This cover closes the drive compartment of a ride-on pallet truck toward the rider, whose knees and boots will knock it. Measured from the steering axis and the floor, with Y toward the forks, it lies on two frame lips whose faces follow x = ±(343 + 0.364y), with threads for M6 screws square to these faces at y -74.6, height 450, and y -46.6, height 660. A gear sweeps a radius of 138 mm at 287 to 307 high; the skirt below ends at 240 in front and reaches y = -190, which the cover may not pass, and the deck above starts at 770. A tiller housing, 240 wide, dips into the cover's top edge down to 682. The truck works indoors, and 200 covers are needed a year, with little money for tools.

At 200 a year, a shell about 680 mm wide can't pay for an injection tool, so I vacuum-form it from ABS, which takes knocks and comes in colour. It has a 4 mm wall.

The sides follow the lips at 20 degrees and open toward the forks, so the sheet comes off the form freely. The corners between front and sides have radii of 60 mm or more, which keeps the sheet from thinning there. The front stands at y = -175 low down, so it clears the gear by 33 mm inside and stays 15 mm behind the skirt's face. Toward the top it draws back.

A router trims the edges at heights 245 and 765, 5 mm from skirt and deck, and cuts the opening for the tiller housing with 1 mm to spare. Four 7 mm holes give the M6 screws some play, since formed parts vary.

The model, in CadQuery:

```python
"""Drive cover."""

from math import acos, cos, hypot, radians, sin, tan
import cadquery as cq

SIDES = (-1, 1)
COVER_X, COVER_Y, COVER_T, COVER_FOOT, COVER_TOP, FLANK, CHEEK, FACE_X = 343, -12, 4, 245, 765, 20, 7, 170
COVER_EDGE, COVER_SCREWS = (-90, -15), ((-76, 450), (-48, 660))  # y of the rear edge below and above; (y, z) on the cover's outer face, 1.4 further from the forks than on the lips
COVER_ROWS = [(225, -175, 60), (265, -175, 60), (305, -175, 60), (345, -175, 60), (385, -175, 60), (425, -175, 60), (465, -175, 64), (505, -175, 88),
              (545, -175, 108), (585, -175, 110), (625, -173, 110), (665, -168, 108), (705, -159, 103), (745, -145, 95), (785, -127, 86)]  # z, front, corner radius
SURROUND_X = 120
SURROUND_FOOT = 682
SURROUND_TOP = 850


def outline(*corners):
    """A polygon through corners (u, v) or (u, v, radius)."""
    points = [cq.Vector(*c[:2]) for c in corners]
    spans = []
    for k, corner in enumerate(corners):
        here, radius = points[k], corner[2] if len(corner) > 2 else 0
        back, on = [(points[i % len(points)] - here).normalized() for i in (k - 1, k + 1)]
        half = acos(max(-1, min(1, back.dot(on)))) / 2
        leg = radius / tan(half)
        middle = here + (back + on).normalized() * (radius / sin(half) - radius) if radius else None
        spans.append((here + back * leg, middle, here + on * leg))
    edges = []
    for (start, middle, end), following in zip(spans, spans[1:] + spans[:1]):
        if middle is not None:
            edges.append(cq.Edge.makeThreePointArc(start, middle, end))
        if (following[0] - end).Length > 1e-6:
            edges.append(cq.Edge.makeLine(end, following[0]))
    return cq.Wire.assembleEdges(edges)


def both_sides(*half):
    """Corners of the right half, listed from the front to the back, and their mirror images."""
    return [*half, *[(-c[0], *c[1:]) for c in reversed(half)]]


def flank_x(y, inside=0):
    """Where the slanted side of the cover lies at y."""
    return COVER_X + (y - COVER_Y) * tan(radians(FLANK)) - inside / cos(radians(FLANK))


def flank_corner(front, inside=0, cheek_inside=0):
    """Where that side meets the cheek beside the flat front."""
    y0 = front + cheek_inside
    y = (y0 + (flank_x(0, inside) - FACE_X) * tan(radians(CHEEK))) / (1 - tan(radians(FLANK)) * tan(radians(CHEEK)))
    return flank_x(y, inside), y


def on_flank(side, y, z):
    return cq.Plane(
        origin=(side * flank_x(y), y, z),
        xDir=(0, 0, 1),
        normal=(side * cos(radians(FLANK)), -sin(radians(FLANK)), 0),
    )


def cover_body(wall=0):
    """The red cover as a solid, or the room inside it."""
    sections = []
    for k, (z, front, r) in enumerate(COVER_ROWS):
        below, above = COVER_ROWS[max(k - 1, 0)], COVER_ROWS[min(k + 1, len(COVER_ROWS) - 1)]
        deep = wall * hypot(1, (above[1] - below[1]) / (above[0] - below[0]))
        half = (FACE_X, front + deep, 200 - wall), (*flank_corner(front, wall, deep), r - wall), (flank_x(wall, wall), wall)
        sections.append(outline(*both_sides(*half)).moved(cq.Location((0, 0, z))))
    return cq.Workplane(obj=cq.Solid.makeLoft(sections))


side_profile = (
    cq.Workplane("YZ")
    .polyline([(-200, COVER_FOOT), (COVER_EDGE[0], COVER_FOOT), (COVER_EDGE[1], COVER_TOP), (-200, COVER_TOP)])
    .close()
    .extrude(400, both=True)
)

surround_plane = cq.Plane.named("XZ", origin=(0, -100, 0))
surround_outline = outline(
    *both_sides((0.72 * SURROUND_X, SURROUND_FOOT, 62), (SURROUND_X, COVER_TOP, 80), (SURROUND_X, SURROUND_TOP, 24))
)
surround = (
    cq.Workplane(surround_plane)
    .add(surround_outline.moved(surround_plane.location))
    .toPending()
    .offset2D(1)
    .extrude(100)
)

result = cover_body().cut(cover_body(COVER_T)).intersect(side_profile).cut(surround)
for side in SIDES:
    for y, z in COVER_SCREWS:
        result = result.cut(cq.Workplane(on_flank(side, y, z)).circle(7 / 2).extrude(10, both=True))
```
